In a telescopic lifting column, this part closes the lower end of the moving tube, guides it in the fixed tube and ties it to the lift nut. Datum: the moving tube's lower end, on the column's axis; mm.
- Moving tube: 95 square, wall 4. Each side has two screw holes at height 11, ±16 from its middle.
- Fixed tube: 102 square inside, an extrusion that varies. Play must be adjustable to under 0.1 from outside, through 6 mm key holes at height −7, ±30 on every side.
- Lift nut: body 56 across, passing up the middle. Its flange is 76 × 30, top at −14, with M4 threads at ±34.
- At the end of the stroke, two strips, 60 wide and 3 thick, lying on the tube's opposite sides in line with the flange's long axis, push down with 5000 N together.
- Side load 280 N. Runs dry. Five a year.

It has to slide without grease and also take the end stop, so I mill it from one block of acetal.

The lower body is 100.5 mm square and 14 mm high, 0.75 mm clear of the fixed tube on each side. Eight M10 threads, two a side, take acetal grub screws as guide pads. Each lies behind a key hole, so the play is set, and reset after wear, from outside. Fourteen millimetres leaves 2 mm above and below each thread.

An 86.8 mm plug rises 22 mm into the moving tube, with M4 threads behind its holes. The step round the plug carries the tube, and stands 2.75 mm out beyond it as a ledge. The stop strips stand on it: 2500/(60 × 2.75) = 15 MPa. From there the load goes through the body to the nut's flange, which ends about 11 mm further in.

Two M4 screws, sunk down the plug, hold the nut. The 56.1 mm bore lets its body through.

CAD program (FreeCAD, mm):

```python
"""Middle foot."""

import FreeCAD as App
import Part
from FreeCAD import Vector

THREAD = {2: 0.4, 3: 0.5, 4: 0.7, 5: 0.8, 6: 1.0, 8: 1.25, 10: 1.5, 12: 1.75, 20: 1.5}
CLEAR = {2: 2.2, 3: 3.4, 4: 4.5, 5: 5.5, 6: 6.6, 8: 9}
TUBE_W, TUBE_WALL, TUBE_R = (110, 95, 80), 4, 8
SLIDER_H = 22
PLUG_H = 22
PLUG_PLAY = 0.2  # plugs and collars are milled to the measured size of their tube
GUIDE_ROOM = 1.5
FOOT_PAD = (10, 10)
FOOT_PAD_INSET = 25
TUBE_SCREW_SPACING = 32
LIFT_NUT_D = (56, 38)
LIFT_NUT_SCREW_X = (34, 23.5)
LIFT_NUT_FLANGE_T = 8
UP = Vector(0, 0, 1)


def plain(d, depth, mouth, way=UP):
    """A hole whose mouth looks along way."""
    return Part.makeCylinder(d / 2, depth, mouth, way * -1)


def tapped(d, depth, mouth, way):
    """A blind thread, drilled three pitches deeper."""
    return [
        plain(d, depth, mouth, way),
        plain(round(d - THREAD[d] + 0.01, 1), depth + 3 * THREAD[d], mouth, way),
    ]


def square(w, stage, z, h, plug=False):
    """A square block that follows the outside of a column tube, or its inside."""
    like = TUBE_W[stage] - 2 * TUBE_WALL * plug
    r = TUBE_R - TUBE_WALL * plug + max(w - like, -1) / 2 + 0.5 * plug
    block = Part.makeBox(w, w, h, Vector(-w / 2, -w / 2, z))
    corners = [e for e in block.Edges if e.BoundBox.ZLength > h / 2]
    return block.makeFillet(r, corners)


STOP_SIDES, FREE_SIDES = (0, 180), (90, 270)


def round_square(w, z, sides=STOP_SIDES + FREE_SIDES, spacing=TUBE_SCREW_SPACING):
    """Two screws in each side of a square."""
    places = []
    for a in sides:
        turn = App.Rotation(UP, a)
        for s in (-1, 1):
            mouth = turn.multVec(Vector(w / 2, s * spacing / 2, z))
            places.append((mouth, turn.multVec(Vector(1, 0, 0))))
    return places


def plug_w(stage):
    return TUBE_W[stage] - 2 * TUBE_WALL - PLUG_PLAY


def foot_pads(stage, play):
    """The pads of a moving tube's foot, on a square that has this play in the tube outside it."""
    return round_square(
        TUBE_W[stage - 1] - 2 * TUBE_WALL - play,
        (LIFT_NUT_FLANGE_T - SLIDER_H) / 2,
        spacing=TUBE_W[stage - 1] - 2 * FOOT_PAD_INSET,
    )


NUT_SCREW_SEAT = 14
stage = 1

low = LIFT_NUT_FLANGE_T - SLIDER_H
foot = square(TUBE_W[stage - 1] - 2 * TUBE_WALL - GUIDE_ROOM, stage - 1, low, -low, True)
plug = square(plug_w(stage), stage, 0, PLUG_H, True)
part = foot.fuse(plug).removeSplitter()

holes = [plain(LIFT_NUT_D[stage - 1] + 0.1, PLUG_H - low, Vector(0, 0, PLUG_H))]
for x in (LIFT_NUT_SCREW_X[stage - 1], -LIFT_NUT_SCREW_X[stage - 1]):
    holes.append(plain(CLEAR[4], PLUG_H - low, Vector(x, 0, PLUG_H)))
    holes.append(plain(7.5, PLUG_H - low - NUT_SCREW_SEAT, Vector(x, 0, PLUG_H)))
for mouth, way in round_square(plug_w(stage), PLUG_H / 2):
    holes += tapped(4, 10, mouth, way)
for mouth, way in foot_pads(stage, GUIDE_ROOM):
    holes += tapped(FOOT_PAD[0], FOOT_PAD[1] + 2, mouth, way)

for hole in holes:
    part = part.cut(hole)

result = part.removeSplitter()
Part.show(result)
```
